The operator's panel of a cleaning robot closes a sloping opening in its plastic body and carries the screen and switches as one unit.

- Positions count from the screen's middle, across and down the slope.
- The body's opening reaches 202 mm to each side, 75 mm up and 68 mm down. The flat face round it reaches 234 mm to each side, 105 mm up and 85 mm down.
- The screen shows 220 by 125 mm and is held at four points, 125 mm across and 55 mm up and down.
- As the operator sees it, a key switch and a stop button sit on the left, and a socket on the right, each for a 22 mm hole. A start button for a 16 mm hole is also on the right.
- Foam beneath must be pressed evenly enough to keep out spilt water.
- Hands rest on it, and the stop button gets struck.
- No screw heads may show.

The body's face is flat, so the panel can be a flat sheet: 2 mm 5052 aluminium, laser cut and powder coated. It is stiff enough to press foam between closely spaced fixings, and takes a blow on the stop button better than thin plastic.

It measures 434 by 168 mm with 25 mm corners. That overlaps the opening by 11 to 15 mm, enough for the seal and a row of fixings.

Sixteen reamed 3 mm holes take studs pressed in flush with the face. Twelve round the rim draw the panel onto the foam, and four hold the screen, so no head shows from outside.

The window is 220 by 125 mm. Three 22.3 mm holes and one of 16.2 mm take the switches in two columns, about 170 mm to each side. The outer edge and the window's edge are chamfered 0.4 mm, because hands meet them.

CAD program (CadQuery, mm):

```python
"""Console panel."""

import cadquery as cq

SIDES = (-1, 1)


def grid(w, h, at=(0, 0)):
    return [(at[0] + i * w / 2, at[1] + j * h / 2) for i in SIDES for j in SIDES]


EDGE_BREAK = 0.4
SCREEN_W, SCREEN_H, DASH_EDGE = 220, 125, (-217, 217, -86, 82, 25)
SCREEN_STUDS, DASH_STUDS = grid(250, 110), [*[(x, v) for x in (-180, -60, 60, 180) for v in (-80, 76)], *grid(420, 70)]  # flush in the panel's face
KEY_AT, STOP_AT, SOCKET_AT, BUTTON_AT = (171, -34), (171, 36), (-170, -34), (-170, 34)
SWITCH_HOLES = [(22.3, KEY_AT), (22.3, STOP_AT), (22.3, SOCKET_AT), (16.2, BUTTON_AT)]  # IEC 60947-5-1 panel holes

DASH_T = 2


def console_blank():
    u0, u1, v0, v1, r = DASH_EDGE
    window = cq.Workplane("XY").rect(SCREEN_W, SCREEN_H).extrude(DASH_T).edges("|Z").fillet(2)
    return (
        cq.Workplane("XY")
        .center((u0 + u1) / 2, (v0 + v1) / 2)
        .rect(u1 - u0, v1 - v0)
        .extrude(DASH_T)
        .edges("|Z")
        .fillet(r)
        .cut(window)
    )


# the outer edge and the screen window are broken before the holes are drilled
panel = console_blank().faces(">Z").edges().chamfer(EDGE_BREAK)

for d, points in [(3, DASH_STUDS + SCREEN_STUDS), *[(d, [at]) for d, at in SWITCH_HOLES]]:
    panel = panel.faces(">Z").workplane(origin=(0, 0, DASH_T)).pushPoints(points).hole(d)

result = panel
```
